A ratchet strap tensioner has to stand out beside a mast. A welded bracket already reaches out from the mast; design the mount between bracket and tensioner.

Datum: x outward from the mast's centre, y rearward from its front face, z from the strap's middle.

- The bracket offers a vertical plane at y 0 out to x 258, and the ends of two ribs at x 185, from y 0 to 38, at z ±25.
- The tensioner's base is a flat plate on the plane x 265, covering y 8 to 38 and z ±48, with M8 bolts at y 26, z ±38. Nuts need spanner room behind.
- The strap pulls rearward with 1,500 N at x 330.
- Nothing may hang below z −48.5: a housing lies underneath, and fingers need the gap.

Indoors; 120 a year.

The strap pulls 65 mm outboard of the mounting plane, so the mount is bent rather than sheared: 1,500 × 65 = 97.5 N m. That settles material and thickness.

It is a channel, laser-cut and folded from 6 mm S355, drilled, welded to the bracket and powder coated. Its back lies on the y 0 plane, its inner leg meets the ribs at x 185, and its outer leg carries the tensioner at x 265. Both legs reach y 38, the full depth of the tensioner's base.

The outer leg is 116 mm high. Less two 9 mm bolt holes, its section modulus is 98 × 6² / 6 = 588 mm³, so it sees 166 MPa. At 4 mm it would see 373 MPa, above yield.

The legs stand 68 mm apart inside, which gives room for nuts and spanner. The lower edge is at z −48, level with the tensioner's base. Three 6 mm holes pierce the back.

The part in CadQuery (millimetres):

```python
"""Winch seat."""

import cadquery as cq

CLEAR = {3: 3.4, 4: 4.5, 5: 5.5, 6: 6.6, 8: 9, 10: 11, 12: 13}  # ISO 273 clearance holes
MAST_FRONT = 1100
SEAT_X0, SEAT_X1, SEAT_DEEP, SEAT_T, SEAT_BEND, SEAT_BOLT = 185, 265, 38, 6, 10, 38
SEAT_LOW, SEAT_HIGH, SEAT_HOLES = 48, 68, [(236, 58), (236, -38), (214, -38)]  # with the mast lowered, 25.5 stay between this seat and the housing underneath (ISO 13854: 25 for fingers)
SEAT_BOLT_Y = MAST_FRONT + 26
SIDES = (-1, 1)

SEAT_BOLTS = [(SEAT_BOLT_Y - MAST_FRONT, side * SEAT_BOLT) for side in SIDES]
SEAT_OUTER = SEAT_BEND + SEAT_T

seat = (
    cq.Workplane("XY", origin=(0, 0, -SEAT_LOW))
    .moveTo(SEAT_X0, SEAT_DEEP)
    .lineTo(SEAT_X0, SEAT_OUTER)
    .tangentArcPoint((SEAT_OUTER, -SEAT_OUTER))
    .lineTo(SEAT_X1 - SEAT_OUTER, 0)
    .tangentArcPoint((SEAT_OUTER, SEAT_OUTER))
    .lineTo(SEAT_X1, SEAT_DEEP)
    .lineTo(SEAT_X1 - SEAT_T, SEAT_DEEP)
    .lineTo(SEAT_X1 - SEAT_T, SEAT_OUTER)
    .tangentArcPoint((-SEAT_BEND, -SEAT_BEND))
    .lineTo(SEAT_X0 + SEAT_OUTER, SEAT_T)
    .tangentArcPoint((-SEAT_BEND, SEAT_BEND))
    .lineTo(SEAT_X0 + SEAT_T, SEAT_DEEP)
    .close()
    .extrude(SEAT_LOW + SEAT_HIGH)
)
seat = seat.cut(
    cq.Workplane("XZ").pushPoints(SEAT_HOLES).circle(SEAT_T / 2).extrude(-SEAT_T)
)
seat = seat.cut(
    cq.Workplane("YZ", origin=(SEAT_X1, 0, 0))
    .pushPoints(SEAT_BOLTS)
    .circle(CLEAR[8] / 2)
    .extrude(-SEAT_T)
)

result = seat
```
